Mica heaters burn out where they lose contact. Ours, 170 × 64 × 3 with 5 mm corners, gives 300 W and must be pressed evenly against the surface above it, under a water tank.

From the heater's centre, four M4 studs pass down through it at (±60, ±20), with nuts to follow. A ceramic terminal block, 24 × 12, stands 8 mm down from the middle, and its connectors must stay reachable. The heater runs at up to 180 °C, and hotter for a short time if the tank is dry. Insulation goes on underneath afterwards. Design the part that does the pressing. Number needed: 3,000 a year.

Four nuts alone would press at four points, so a stiff plate has to share their force over the heater. It has the heater's own outline, 170 × 64 with 5 mm corners, so no edge of the mica is left loose.

I use 2 mm aluminium 5052. It stands the heat, and it carries warmth sideways from any spot with poorer contact. Laser cutting and deburring give a flat part with no tool to pay for.

A 30 × 18 window clears the terminal block by 3 mm on every side and leaves its connectors open from below. The stud holes are 4.5 mm, close enough to centre the plate and still give the nuts a full seat. How evenly it presses across the 120 mm between studs should be checked on the first heaters.

CAD program (build123d, mm):

```python
"""Heater plate."""

from build123d import *

CLEAR_M4 = 4.5
HEATER = (170, 64)
HEATER_CORNER = 5
PLATE_T = 2
LEAD_WINDOW = (30, 18, 3)
HEATER_STUDS = [(x, y) for x in (-60, 60) for y in (-20, 20)]


def holes(places, d):
    with Locations(*places):
        Circle(d / 2, mode=Mode.SUBTRACT)


t = PLATE_T
outline = (*HEATER, HEATER_CORNER)
studs = HEATER_STUDS
stud_hole = CLEAR_M4

with BuildPart() as layer:
    with BuildSketch():
        RectangleRounded(*outline)
        RectangleRounded(*LEAD_WINDOW, mode=Mode.SUBTRACT)
        holes(studs, stud_hole)
    extrude(amount=t)

result = layer.part
```
